- One of two shafts at the elbow of a palletizing robot. It stands out from the upper arm, and both the lower arm's fork and a levelling link turn on it.
- Datum: the upper arm's side face; distances outward along the axis.
- Inward, the arm offers an iron barrel 104 mm across, with room for a seat up to 50 deep.
- Fork bearing: tapered roller, 50 bore, from 17 to 37; its nut ends at 50. A seal of the same bore runs from 5 to 13.
- Link bearings: two tapered rollers, 40 bore, from 52 to 71 and 96 to 115; their nut ends at 127.
- A cap closes the space at 132.
- The link bends the shaft with 1,170 N·m at the datum (estimate). Its two rods pull at 59 and 159. The joint swings to and fro all day.
- 400 a year.

Bending decides this shaft, at the arm's face and at the step to 40 mm. The 50 mm journal at the face, less its 13.5 mm bore, sees 1,170,000 / 12,200 = 96 MPa from the link. The step, 52 mm out, can see more, for the 40 mm journal has a 20 mm bore. If the outer rod makes the whole moment, 1,170 × (159 − 52) / 159 = 787 N·m are left there, and 787,000 / 5,890 = 134 MPa. Tempered 42CrMo4, turned and ground, carries both and gives the bearings a firm seat.

The iron around the root is softer, so the root is thicker: 60 mm across and 42 deep. Its lead-in bears nothing, so the moment presses the seat's edge with 6 × 1,170,000 / (60 × 41²) = 70 MPa. The root is 0.06 oversize for a press fit.

Outward the shaft steps down once, from 50 to 40 at 52 mm, and this shoulder locates the inner link bearing. Both inner corners have a 0.8 mm fillet, since the bending peaks there. The journals run on past the bearings for their nuts and end at 129, inside the cap.

A 20 mm bore runs in from the outer end to 30 mm from the datum. An M12 screw sits at its floor and draws the root home.

The part in build123d (millimetres):

```python
"""Link shaft."""

import math
from collections import namedtuple
from build123d import *

Turned = namedtuple("Turned", "start outside through front back", defaults=[0, (), ()])


def polar(radius, angle):
    return radius * math.cos(math.radians(angle)), radius * math.sin(math.radians(angle))


ORIGIN = (0, 0)
DRAFT = 1.5
LEAD_IN = 0.8
EDGE_BREAK = 0.5
PITCH = {3: 0.5, 4: 0.7, 5: 0.8, 6: 1, 8: 1.25, 10: 1.5, 12: 1.75, 16: 2, 20: 2.5, 24: 3}
CLEAR = {3: 3.4, 4: 4.5, 5: 5.5, 6: 6.6, 8: 9, 10: 11, 12: 13.5, 16: 17.5, 20: 22, 24: 26}
TAP_DRILL = {3: 2.5, 4: 3.3, 5: 4.2, 6: 5, 8: 6.8, 10: 8.5, 12: 10.2, 16: 14, 20: 17.5, 24: 21}
WAYS = {"+X": (1, 0, 0), "-X": (-1, 0, 0), "+Y": (0, 1, 0), "-Y": (0, -1, 0), "+Z": (0, 0, 1), "-Z": (0, 0, -1)}
COUNTERSINK = 22.8
O_RING_LEAD_ANGLE = 30
ARM_BEARING = (40, 68, 19)
ELBOW_BEARING = (50, 80, 20)
LINK_ROOT_D = 60
LINK_ROOT_DEPTH = 42
RIGHT_CHEEK = -120
LEFT_CHEEK = 180
LEVEL_Y = -208
Stop = namedtuple("Stop", "seat angle dampers lug")
STOPS = {"axis 2 front": Stop((398, 580), 90, (-37, 37), (-80, 80)), "axis 2 rear": Stop((63, 850), 32, (-69,), (RIGHT_CHEEK, -32)),
         "axis 3 up": Stop((135, 551), 105, (140,), (105, LEFT_CHEEK)), "axis 3 down": Stop((290, 572), 20, (140,), (105, LEFT_CHEEK))}
WAYS |= {name: (polar(1, stop.angle)[0], 0, polar(1, stop.angle)[1]) for name, stop in STOPS.items()}
ELBOW_HALF = 76
LINK_HUB_Y = -123
LINK_SEATS = (24, 36)
JOURNAL = 0.02
TIGHT = 0.06
LINK_Z = (-LINK_HUB_Y - ELBOW_HALF + LINK_SEATS[0], -LEVEL_Y - ELBOW_HALF - LINK_SEATS[1])
STUB_SCREW_Z = 30
LINK_STEP = LINK_Z[0] - ARM_BEARING[2]
LINK_END = 129
LINK_FILLET = 0.8
LINK_SHAFT = Turned(-LINK_ROOT_DEPTH, [(LINK_ROOT_D + TIGHT, 0), (ELBOW_BEARING[0] + JOURNAL, LINK_STEP), (ARM_BEARING[0] + JOURNAL, LINK_END)],
                    CLEAR[12], [(20, LINK_END - STUB_SCREW_Z)])


def outline(points):
    """A closed outline through (u, v) corners; a third figure rounds that corner."""
    bends = []
    for before, (u, v, *radius), after in zip([points[-1], *points], points, [*points[1:], points[0]]):
        corner = Vector(u, v)
        back, ahead = (Vector(*before[:2]) - corner).normalized(), (Vector(*after[:2]) - corner).normalized()
        if radius and radius[0]:
            half = math.acos(back.dot(ahead)) / 2
            leg, rise = radius[0] / math.tan(half), radius[0] / math.sin(half) - radius[0]
            bends.append([corner + back * leg, corner + (back + ahead).normalized() * rise, corner + ahead * leg])
        else:
            bends.append([corner])
    return joined(bends)


def wrapped(circles):
    """The outline that runs anticlockwise round (u, v, radius) circles; a negative radius is a hollow."""
    normals = [math.atan2(b[1] - a[1], b[0] - a[0]) - math.acos((a[2] - b[2]) / math.dist(a[:2], b[:2])) for a, b in zip(circles, [*circles[1:], circles[0]])]
    bends = []
    for (u, v, radius), start, end in zip(circles, [normals[-1], *normals], normals):
        turn = (end - start) % math.tau if radius > 0 else -((start - end) % math.tau)
        bends.append([Vector(u + radius * math.cos(start + turn * f), v + radius * math.sin(start + turn * f)) for f in (0, 0.5, 1)])
    return joined(bends)


def joined(bends):
    with BuildSketch() as sketch:
        with BuildLine():
            for bend, following in zip(bends, [*bends[1:], bends[0]]):
                if len(bend) == 3:
                    ThreePointArc(*bend)
                if (following[0] - bend[-1]).length > 1e-6:
                    Line(bend[-1], following[0])
        make_face()
    return sketch.sketch


def panel(u0, u1, v0, v1, radius=0):
    return outline([(u0, v0, radius), (u1, v0, radius), (u1, v1, radius), (u0, v1, radius)])


def centred(size, radius=0, centre=ORIGIN):
    return panel(centre[0] - size[0] / 2, centre[0] + size[0] / 2, centre[1] - size[1] / 2, centre[1] + size[1] / 2, radius)


def oblong(ends, width):
    return wrapped([(*end, width / 2) for end in ends])


def drafted(sketch, z0, z1, edge=0, draft=DRAFT):
    """A plan outline drawn from z0 to z1 with foundry draft, its far edge rounded."""
    with BuildPart() as part:
        extrude(sketch, abs(z1 - z0), dir=(0, 0, 1), taper=draft)
        if edge:
            fillet(part.edges().group_by(Axis.Z)[-1], edge)
    return Pos(0, 0, z0) * (part.part if z1 > z0 else part.part.mirror(Plane.XY))


def spun(points):
    """The solid of a half section given as (radius, z) corners."""
    with BuildPart() as part:
        revolve(Plane.XZ * outline(points), Axis.Z)
    return part.part


def drill_point(d):
    return d / 2 / math.tan(math.radians(59))


def pilot(cut):
    """Diameter and depth of the drill that goes before a tap or a reamer."""
    if cut.kind == "ream":
        return cut.d - 0.3 if cut.d < 13 else round(cut.d) - 0.5, cut.depth + 0.6
    return TAP_DRILL[cut.d], cut.depth + (3 if cut.kind == "tap" else 4) * PITCH[cut.d]


def thread_depth(cut):
    return cut.depth + (2 * PITCH[cut.d] if cut.kind == "tap through" else 0)


def cutter(cut):
    """What one feature takes away, with its mouth at the origin."""
    if cut.kind == "pad":
        return drafted(centred(cut.d), 0, cut.depth + 1, draft=0)
    if cut.kind == "slot":
        return drafted(oblong([(0, side * (cut.d[0] - cut.d[1]) / 2) for side in (1, -1)], cut.d[1]), 0, -cut.depth, draft=0)
    r, depth = cut.d / 2, cut.depth
    if cut.kind == "face":
        return spun([(0, 0), (r, 0), (r, depth + 1), (0, depth + 1)])
    if cut.kind == "seat":
        return spun([(0, 0), (0, -depth), (r, -depth), (r, -LEAD_IN), (r + LEAD_IN, 0)])
    if cut.kind == "lead-in":
        slope = math.tan(math.radians(O_RING_LEAD_ANGLE))
        return spun([(0, 0), (0, -depth - 1), (r - slope, -depth - 1), (r + depth * slope, 0)])
    if cut.kind == "groove":
        return spun([(cut.cored / 2, 0), (cut.cored / 2, -depth), (r, -depth), (r, 0)])
    if cut.kind == "countersunk":
        return spun([(0, 0), (0, -depth), (r, -depth), (r, r - COUNTERSINK / 2), (COUNTERSINK / 2, 0)])
    if cut.kind in ("bore", "spot", "drill"):
        return spun([(0, 0), (0, -depth - drill_point(cut.d) * (cut.kind == "drill")), (r, -depth), (r, 0)])
    (d, deep), depth = pilot(cut), thread_depth(cut)
    return spun([(0, 0), (0, -deep - drill_point(d)), (d / 2, -deep), (d / 2, -depth), (r, -depth), (r, 0)])


def facing(place, up):
    """The place with its z along up."""
    return Plane(place, x_dir=(0, 1, 0) if up in ("+X", "-X", *STOPS) else (1, 0, 0), z_dir=WAYS[up]).location


def machine(cuts):
    """Takes a table of machined features out of the part that is being built."""
    for faces in (True, False):
        tools = [facing(place, cut.up) * cutter(cut) for cut in cuts.values() if (cut.kind == "face") == faces for place in cut.places]
        if tools:
            add(tools, mode=Mode.SUBTRACT)


def half_section(shape):
    """The (radius, z) corners of a turned shape: up the outside, then down the bore. Outside corners are broken."""
    end, points, z = shape.outside[-1][1], [], shape.start
    for d, top in shape.outside:
        points, z = [*points, (d / 2, z), (d / 2, top)], top
    outside = list(points)
    floors = [*((d, end - depth) for d, depth in shape.front), (shape.through, shape.start + (shape.back[0][1] if shape.back else 0)), *((d, shape.start) for d, _ in shape.back)]
    for d, floor in floors:
        points, z = [*points, (d / 2, z), (d / 2, floor)], floor
    section = []
    for before, corner, after in zip([points[-1], *points], points, [*points[1:], points[0]]):
        back, ahead = Vector(before) - Vector(corner), Vector(after) - Vector(corner)
        broken = corner[0] and (corner in outside or corner[1] in (shape.start, end)) and ahead.cross(back).Z > 0 and min(back.length, ahead.length) > 2 * EDGE_BREAK
        section += [tuple(Vector(corner) + way.normalized() * EDGE_BREAK)[:2] for way in (back, ahead)] if broken else [corner]
    return section


def turned(shape, cuts=None):
    with BuildPart() as part:
        revolve(Plane.XZ * outline(half_section(shape)), Axis.Z)
        machine(cuts or {})
    return part.part


with BuildPart() as part:
    add(turned(LINK_SHAFT))
    steps = [part.edges().filter_by(GeomType.CIRCLE).filter_by_position(Axis.Z, z - 0.1, z + 0.1) for z in (0, LINK_STEP)]
    fillet([step.sort_by(SortBy.RADIUS)[0] for step in steps], LINK_FILLET)

result = part.part
```
